- This knob turns a stopcock by 180° and shows which of two outlets is open, front or rear.
- Datum: the face of the boss round the stem; outward is positive.
- Stem: 9 mm round, ending at +2.5, with two flats 6.5 mm apart from -9.5 to its end. The flats face front and rear. A 2 mm grooved pin, 12 mm long, crosses it upright at -6.
- Boss: 20 mm bore. Two lugs in it, front and rear, lie from -12.5 to -3 and come within 7.7 mm of the axis. Their upper faces are 1.8 mm below it. They must stop the knob at both ends of its turn, which passes over the top.
- Torque: 380 N mm to start, 320 N mm running.
- Splashes of dilute acid and alkali.
- 3,000 a year.

Turning, pointing and stopping all fall to one PP moulding, hollow from the hidden side with 2 mm walls. Seen from the front it is a drop. The round part has a 14.3 mm radius for the fingers, and the point reaches about 19 mm and shows the open outlet.

A hub about 12.3 mm across goes down the stem to where the flats begin. Only the last 2.9 mm of the stem is a press fit, 0.08 mm tight; the rest of the socket widens so that it leaves the core. The hub is drilled after moulding for the pin, which keeps the knob from being pulled off.

Under the point a rib 3.6 mm wide runs into the boss. Half its width is 1.8 mm, so it lands on either lug when the point is level. It overlaps a lug by 1.8 x 4.5 mm. The stopcock's drag doesn't load the lugs, but a hand that twists on does: 1 N m at 8.6 mm is 116 N, or 14 MPa, about half of what PP yields at. Three thinner ribs help to centre the knob in the bore.

CAD program (CadQuery, mm):

```python
"""Knob. z = 0 is its open rim, 1 mm outside the boss's face; z points outward."""

from math import acos, cos, degrees, radians, sin, tan
import cadquery as cq

WALL, DRAFT, LAND = 2, 0.8, 2.9  # a seat as short as LAND goes without draft
TIGHT = 0.08  # interference of press fits in plastics
BOSS_BORE = 20
KNOB_BOSS = 34.5
KNOB_AT, KNOB_R, KNOB_POINT, KNOB_L = KNOB_BOSS + 1, 14, 20, 16.5
KNOB_HUB = 13
KNOB_RIB = 3.6
STOP_END = 31.5
STEM_D = 9
STEM_END = 37
STEM_FLATS = 25
STEM_AF = 6.5
STEM_PIN = 28.5
PIN_D = 2
PIN_HOLE = PIN_D - 0.02


def rod(d, start, end, draft=0.0):
    """A round post or bore from start to end, which widens by the draft."""
    start = cq.Vector(*start)
    way = cq.Vector(*end) - start
    if draft:
        return cq.Solid.makeCone(d / 2, d / 2 + way.Length * tan(radians(draft)), way.Length, start, way)
    return cq.Solid.makeCylinder(d / 2, way.Length, start, way)


def polar(r, angle):
    return r * cos(radians(angle)), r * sin(radians(angle))


def drop(inset):
    """A drop whose point shows the open outlet."""
    r, point = KNOB_R + 0.3 - inset, KNOB_POINT * (1 - inset / KNOB_R) + 1
    touch = degrees(acos(r / point))
    tip = 3.5
    tip_x = tip * point / r - point  # centre of the rounded point
    x, y = polar(tip, 180 - touch)
    return (
        cq.Workplane("XY")
        .moveTo(*polar(r, 180 + touch))
        .threePointArc((r, 0), polar(r, 180 - touch))
        .lineTo(tip_x + x, y)
        .threePointArc((tip_x - tip, 0), (tip_x + x, -y))
        .close()
        .extrude(KNOB_L - inset, taper=2)
    )


drilled = True

hub, seat, pin = (x - KNOB_AT for x in (STEM_FLATS, STEM_END - LAND, STEM_PIN))

knob = drop(0).faces(">Z").edges().fillet(1.3).cut(drop(WALL))
knob = knob.union(
    rod(KNOB_HUB - 0.7, (0, 0, hub), (0, 0, KNOB_L - 1), DRAFT).rotate(
        cq.Vector(0, 0, 0), cq.Vector(0, 0, 1), 180
    )
)

# four ribs run in the boss's bore, and one meets its lugs
for count, width, end in ((4, 1.2, STOP_END + 0.8), (1, KNOB_RIB, STOP_END - 4.5)):
    bottom, top = end - KNOB_AT, KNOB_L - 1
    wide = width / 2 + (top - bottom) * tan(radians(0.6))
    rib = (
        cq.Workplane("YZ")
        .polyline([(-width / 2, bottom), (width / 2, bottom), (wide, top), (-wide, top)])
        .close()
        .extrude(-BOSS_BORE)
        .intersect(cq.Workplane(obj=rod(BOSS_BORE - 0.6, (0, 0, bottom), (0, 0, top), 0.6)))
    )
    for i in range(count):
        knob = knob.union(rib.rotate((0, 0, 0), (0, 0, 1), i * 360 / count))

# socket for the flattened stem: a straight seat, then draft down to the mouth
flat = (STEM_AF - TIGHT) / 2
mouth = flat + (seat - hub) * tan(radians(DRAFT))
flats = (
    cq.Workplane("XZ")
    .polyline([
        (-mouth, hub), (mouth, hub), (flat, seat),
        (flat, seat + LAND), (-flat, seat + LAND), (-flat, seat),
    ])
    .close()
    .extrude(STEM_D, both=True)
)
socket = (
    cq.Workplane(obj=rod(STEM_D - TIGHT, (0, 0, seat), (0, 0, seat + LAND)))
    .union(cq.Workplane(obj=rod(STEM_D - TIGHT, (0, 0, seat), (0, 0, hub), DRAFT)))
    .intersect(flats)
)
knob = knob.cut(socket)
knob = knob.cut(rod(STEM_AF - 1, (0, 0, KNOB_L - WALL), (0, 0, seat), DRAFT))
if drilled:
    knob = knob.cut(rod(PIN_HOLE, (0, -KNOB_HUB, pin), (0, KNOB_HUB, pin)))

result = knob
```
